- A walking frame's front hangs on its legs at two hinges. Under each hinge something fixed to the leg must carry it, and this is that part.
- The leg is aluminium tube, 25.4 mm outside with a 1.2 mm wall. It has one 4.9 mm hole through one wall, which is the datum.
- A nylon ring round the leg rests on the part. Its flat underside is 8 mm above the hole's centre and reaches from 25.8 to 29 mm diameter.
- The ring may turn on the part. The part may not turn or tilt on the leg.
- Worst load: 1,000 N downwards, when someone falls on the front.
- It can only be fitted from outside, once the leg is through the hinge.
- It sits in the open, near hands, in damp rooms.
- 200,000 a year.

One hole and access from outside point to a blind rivet. A 4.8 mm steel one is rated at 2,900 N in shear, nearly three times the load. On the leg's wall it bears with 1,000 / (4.9 × 1.2) = 170 MPa.

A flat tab on a single rivet could swing. I curve the plate to the leg through 90°, with 3 mm straight ends, so that its shape keeps it square. The curve also spreads the ring's load over about 22 mm of edge.

The plate is 2 mm DC01 steel, 16 mm high with the hole in the middle, so its top edge meets the ring. Its corners are rounded to 2.5 mm for the hands. It is pierced and blanked flat, curved over a mandrel, then zinc plated.

CAD program (CadQuery, mm):

```python
"""Sleeve stop."""

import math

import cadquery as cq

TUBE_D = 25.4
STOP_H, STOP_T, STOP_ARC, STOP_LEG, STOP_CORNER = 16, 2, 90, 3, 2.5
BLIND_HOLE = 4.9


def spot(x, y=0, side=1):
    a = math.radians(STOP_ARC / 2)
    return x * math.cos(a) - y * math.sin(a), side * (x * math.sin(a) + y * math.cos(a))


inner, outer = (TUBE_D / 2 + t for t in (0, STOP_T))

stop = (
    cq.Workplane("XY")
    .moveTo(*spot(inner, side=-1))
    .threePointArc((inner, 0), spot(inner))
    .lineTo(*spot(inner, STOP_LEG))
    .lineTo(*spot(outer, STOP_LEG))
    .lineTo(*spot(outer))
    .threePointArc((outer, 0), spot(outer, side=-1))
    .lineTo(*spot(outer, STOP_LEG, side=-1))
    .lineTo(*spot(inner, STOP_LEG, side=-1))
    .close()
    .extrude(STOP_H / 2, both=True)
    .edges()
    .filter(lambda e: abs(e.Length() - STOP_T) < 0.01)
    .fillet(STOP_CORNER)
)

result = stop.cut(cq.Workplane("YZ").circle(BLIND_HOLE / 2).extrude(TUBE_D))
```
